A wheeled machine runs on a floor track whose steel channels come in two lengths. This part joins the two ends of one channel, so that a wheel crosses without a step.

Measured from the joint:
- Channel floor 56 mm wide and 3.04 mm thick; the part lies against its underside
- Countersunk holes for M4 screws on the centreline, 12 and 42 mm to each side; the screws are 10 mm long, heads flush
- Cross ties begin 53 mm to one side and 54 mm to the other
- Feet carry the channel at 81 mm to one side and 82 mm to the other
- Worst wheel load 250 N, directly over the joint
- Joined and parted at every job, with the track standing on the floor
- Indoors; 400 a year

The track stands on the floor when it is joined, so nobody can hold a nut underneath. The splice is therefore its own nut: a flat plate with four through-threads, M4, at 12 and 42 mm from the joint.

It is laser-cut from 7.94 mm 6061-T6, tapped, tumbled and anodised. The screws reach 10 - 3.04 = 7 mm into it, ten thread pitches, and end inside the plate.

At 102 mm long it stops at least 2 mm short of each tie. Its 40 mm width stays 8 mm inside each edge of the channel.

With the wheel over the joint, the plate bridges 163 mm between feet: 250 x 163 / 4 = 10.2 N m. On a 40 x 7.94 mm section that is 24 MPa, far below this alloy's yield. Corners are rounded to 3 mm.

CAD program (build123d, mm):

```python
"""Rail splice."""

from build123d import *

X, Y, Z = Vector(1, 0, 0), Vector(0, 1, 0), Vector(0, 0, 1)
BOTH = (-1, 1)
CUT = Mode.SUBTRACT
PLATE_8 = 7.94
RAIL_W = 56
RAIL_END_HOLES = (12, 42)


def about(size, middle=0):
    return middle - size / 2, middle + size / 2


def facing(at, out=Z, x=None):
    """A place whose z points along out."""
    return Location(Plane(Vector(at), x_dir=x or (Y if abs(out.X) > 0.9 else X), z_dir=out))


def boss(spots, out, d, height, mode=Mode.ADD):
    with Locations(*[facing(spot, out) for spot in spots]):
        Cylinder(d / 2, height, align=(Align.CENTER, Align.CENTER, Align.MIN), mode=mode)


def drill(spots, out, d, depth):
    """Holes into the face that looks along out; at a thread's major diameter they are tapped through."""
    boss(spots, -out, d, depth, CUT)


def outline(plane, corners):
    """A sketch through the corners (u, v) or (u, v, radius)."""
    with BuildSketch(plane) as sketch:
        Polygon(*[corner[:2] for corner in corners], align=None)
        for corner in corners:
            if len(corner) > 2 and corner[2]:
                fillet(sketch.vertices().sort_by_distance(corner[:2])[0], corner[2])
    return sketch.sketch


def panel(us, vs, r=0):
    return [(us[0], vs[0], r), (us[1], vs[0], r), (us[1], vs[1], r), (us[0], vs[1], r)]


def prism(plane, corners, span, mode=Mode.ADD):
    """The outline extruded over a span of the plane's normal."""
    extrude(outline(plane.offset(span[0]), corners), span[1] - span[0], dir=plane.z_dir, mode=mode)


with BuildPart() as part:
    prism(Plane.XY, panel(about(2 * RAIL_END_HOLES[1] + 18), about(RAIL_W - 16), 3), (-PLATE_8, 0))
    drill([(side * x, 0) for side in BOTH for x in RAIL_END_HOLES], Z, 4, PLATE_8)

result = part.part
```
